The feed drums of a harvester head grip bark with bars set lengthwise round them, 30 to a drum and 3,600 a year. Each bar is welded into slots 15.4 mm wide whose floors lie 210 mm from the drum's axis, in five plates of 464 mm diameter and 20 mm thickness; from the bar's rear end these begin at 6, 94, 182, 269 and 338 mm, and the drum may be 370 mm long. A twin drum closes in from the other side with its axis slightly inclined, so nothing may stand farther than 264 mm from the axis at the rear or 250 mm at the front, and at worst one bar takes 50 kN inward and 17 kN sideways, in grit and frozen bark.

At 3,600 a year the bar should be one cut and nothing more. All its features lie in one plane, so it is laser cut from wear plate of 15, which is already hard. By the usual tolerance such plate may come up to 1 too thick, and the slots leave only 0.4. Each plate is therefore measured before it is cut, and must be no thicker than 15.2 for the bar to slide in. It is welded warm, because this steel cracks if welded cold.

Nine spikes, 16 high with tips 8 wide, stand 44.5 apart. A flat tip wears slowly and marks the wood less than a point. Radii of 6 at their roots keep cracks from starting there.

The tips begin 260 from the axis at the rear and fall by 2.4 degrees to 245 at the front, inside the twin drum's limits. The bar is 364 long.

The widest free span is 68. With the load on one spike in mid-span, where 24 of depth is left in the valleys, bending gives about 290 MPa inward and 160 sideways. Their sum of some 450 MPa is well within this steel's strength.

The part in FreeCAD (millimetres):

```python
"""Spike bar."""

import FreeCAD as App
import Part
from FreeCAD import Vector
from math import radians, sin, tan

ROLLER = 520
ROLLER_LONG = 364
BAR = 15
ROLLER_TAPER = 2.4
BAR_ROOT = 210
SPIKES, SPIKE_HIGH, SPIKE_TIP, SPIKE_FLANK, SPIKE_ROOT = 9, 16, 8, 12, 6


def outline(corners):
    """A face through corners (x, y) and rounded corners (x, y, r)."""
    points = [Vector(c[0], c[1], 0) for c in corners]
    bends = []
    for k, corner in enumerate(corners):
        point = points[k]
        if len(corner) == 3:
            r = corner[2]
            back = (points[k - 1] - point).normalize()
            ahead = (points[(k + 1) % len(points)] - point).normalize()
            half = back.getAngle(ahead) / 2
            start = point + back * (r / tan(half))
            middle = point + (back + ahead).normalize() * (r / sin(half) - r)
            end = point + ahead * (r / tan(half))
            bends.append((start, middle, end))
        else:
            bends.append((point,))
    edges = []
    for k, bend in enumerate(bends):
        edges.append(Part.LineSegment(bends[k - 1][-1], bend[0]).toShape())
        if len(bend) == 3:
            edges.append(Part.Arc(*bend).toShape())
    return Part.Face(Part.Wire(edges))


step = (ROLLER_LONG - SPIKE_TIP) / (SPIKES - 1)
spikes = [(k * step + x, drop) for k in range(SPIKES) for x, drop in [(-SPIKE_FLANK, SPIKE_HIGH), (0, 0), (SPIKE_TIP, 0), (SPIKE_TIP + SPIKE_FLANK, SPIKE_HIGH)]][1:-1]
bar = outline([
    (0, BAR_ROOT),
    *((x, ROLLER / 2 - drop - x * tan(radians(ROLLER_TAPER)), *[SPIKE_ROOT] * bool(drop)) for x, drop in spikes),
    (ROLLER_LONG, BAR_ROOT),
]).extrude(Vector(0, 0, BAR))

result = bar
Part.show(result)
```
